Seawater ballast moves between a trim tank and its pump in the bow of an underwater vehicle. This line joins the two.

Datum: the mouth of the tank's valve, which opens straight down.

- The pump's port also opens downward. It lies 634 mm forward, 330 mm to port and 138 mm higher.
- Both are compression fittings for 10 mm tube, which enters by 12 mm.
- The tank begins 35 mm forward of the datum and reaches past the pump, which stands to port of it. With its straps it reaches 177 mm below the datum.
- The hull's skin is 370 mm below the datum.
- Inside there are a few bar; outside, up to 10.1 MPa.
- The valve is titanium, the pump stainless steel.
- The line must go on after tank and pump are fixed.
- 24 a year.

The outside pressure sets the wall. In 10 × 1 mm tube it gives 10.1 × 10 / (2 × 1) = 50 MPa, far under the yield of grade 2 titanium, about 275 MPa. Titanium also matches the valve and does not corrode in seawater.

Both fittings open downward, so the pipe is a wide U that hangs from them. It is brought in from the side and goes on in one upward move, with nothing to spring apart. Its legs are 219 and 357 mm and its level run 714.5 mm, all in one plane, so the tube is cut once and bent twice. The bends have a 30 mm radius, three diameters.

The run lies 207 mm below the datum. That takes it under the tank with 25 mm to spare below the straps, and well above the skin. Each leg includes the 12 mm that enters its fitting.

CAD program (CadQuery, mm):

```python
"""Nose pipe, drawn upside down: +Z points down in the vehicle, and +X along the run to the pump.

The origin is the tube's end inside the valve, 12 mm above the datum."""

import math
import cadquery as cq

THICK_PLATE = 20
NOSE_DECK = -40
TANK_D = 406
TANK_X = 10840
BOSS_D = 60
SADDLE_FLOOR = 20
PIPE, PIPE_R, PIPE_GRIP, PIPE_LEVEL = (10, 1), 30, 12, -520  # the height of the run
VALVE_OUTLET, PUMP_TALL = (30, 35), 115

PUMP = (11170, 330, NOSE_DECK - THICK_PLATE)
PUMP_PORT = (PUMP[0] + 60, PUMP[1], PUMP[2] - PUMP_TALL)
TANK_VALVE = (
    TANK_X - math.sqrt((TANK_D ** 2 - BOSS_D ** 2) / 4) - 8,
    0,
    NOSE_DECK - THICK_PLATE - SADDLE_FLOOR - TANK_D / 2,
)
VALVE_MOUTH = (TANK_VALVE[0] - VALVE_OUTLET[1], TANK_VALVE[1], TANK_VALVE[2] - VALVE_OUTLET[0])

d, wall = PIPE
first = abs(PIPE_LEVEL - (VALVE_MOUTH[2] + PIPE_GRIP))
run = math.hypot(PUMP_PORT[0] - VALVE_MOUTH[0], PUMP_PORT[1] - VALVE_MOUTH[1])
second = abs(PIPE_LEVEL - (PUMP_PORT[2] + PIPE_GRIP))

path = (
    cq.Workplane("XZ")
    .moveTo(0, 0)
    .lineTo(0, first - PIPE_R)
    .tangentArcPoint((PIPE_R, first), relative=False)
    .lineTo(run - PIPE_R, first)
    .tangentArcPoint((run, first - PIPE_R), relative=False)
    .lineTo(run, first - second)
)
tube = cq.Workplane("XY").circle(d / 2).circle(d / 2 - wall).sweep(path)

result = tube
```
